A pallet truck's tiller swings down on a 16 mm pin, from upright through 85 degrees toward the operator. Two of these feet, one on each side of the arm, join it to the pin and stop it at both ends of its swing.

From the pin's axis, x toward the operator, z up, y across, in mm:

- Arm: a 40 square steel tube, upright, from x = -6 to 34, starting at z = 46. Its sides are at y = ±20.
- The fixed ears' inner faces are at y = ±26.5.
- Fixed stop bar between the ears: x = -29 to -17, z = 0 to 20.
- A fixed 8 pin crosses at x = 20, z = -20.
- Base plate below: z = -32.
- A hand may push with 400 N at the grips, 743 from the pin, against either stop.
- 400 a year.

A push of 400 N at 743 mm is 297 N m, and the stop bar offers a lever of only 23 mm. The stops see 13 kN, or 6.5 on each foot. Over 12 x 6 mm of contact that is 90 MPa, which S355 plate takes.

One flat profile does both stops. Upright, a shoulder at z = 20 lies on top of the bar. Lowered, a tail that points down when upright has turned by 85 degrees, and its edge meets the bar from below. Between them the hub is rounded to about 21.5, so the 8 pin stays 2.8 clear throughout. The tail's radius of 29 passes 3 above the base.

At 6 thick the foot fills the space between arm and ear with 0.5 of play. It laps the arm by 38 for its weld. It is laser cut, and the 16.2 hole is reamed after welding, in line with the other foot's.

The model, in CadQuery:

```python
"""Tiller foot, laid flat: x and y here are x and z from the pin's axis with the tiller upright, and z runs through the plate."""

import math
import cadquery as cq

PITCH_RANGE = 85
STOP_BAR_X = (-29, -17)
STOP_BAR_H = 20
THICKNESS = 6


def polar(r, angle):
    return r * math.cos(math.radians(angle)), r * math.sin(math.radians(angle))


tail, hub = 180 + PITCH_RANGE, 16
hub_corner = polar(hub / math.cos(math.radians(PITCH_RANGE / 2)), 180 + PITCH_RANGE / 2)

foot = (
    cq.Workplane("XY")
    .polyline([
        (STOP_BAR_X[0], STOP_BAR_H), (-hub, STOP_BAR_H), hub_corner, polar(hub, tail), polar(29, tail), polar(29, 294),
        polar(21.5, 310), (24, 0), polar(21.5, 54), polar(40, 54), (31, 42), (31, 84), (-3, 84), (STOP_BAR_X[0], 32),
    ])
    .close()
    .extrude(THICKNESS)
)

# Rounded corners of the outline
for (x, y), radius in [(hub_corner, 15), ((24, 0), 16), ((31, 84), 5), ((-3, 84), 5), ((STOP_BAR_X[0], 32), 8)]:
    foot = foot.edges(cq.selectors.NearestToPointSelector((x, y, THICKNESS / 2))).fillet(radius)

# Pin hole
foot = foot.faces(">Z").workplane(origin=(0, 0, THICKNESS)).hole(16.2)

result = foot
```
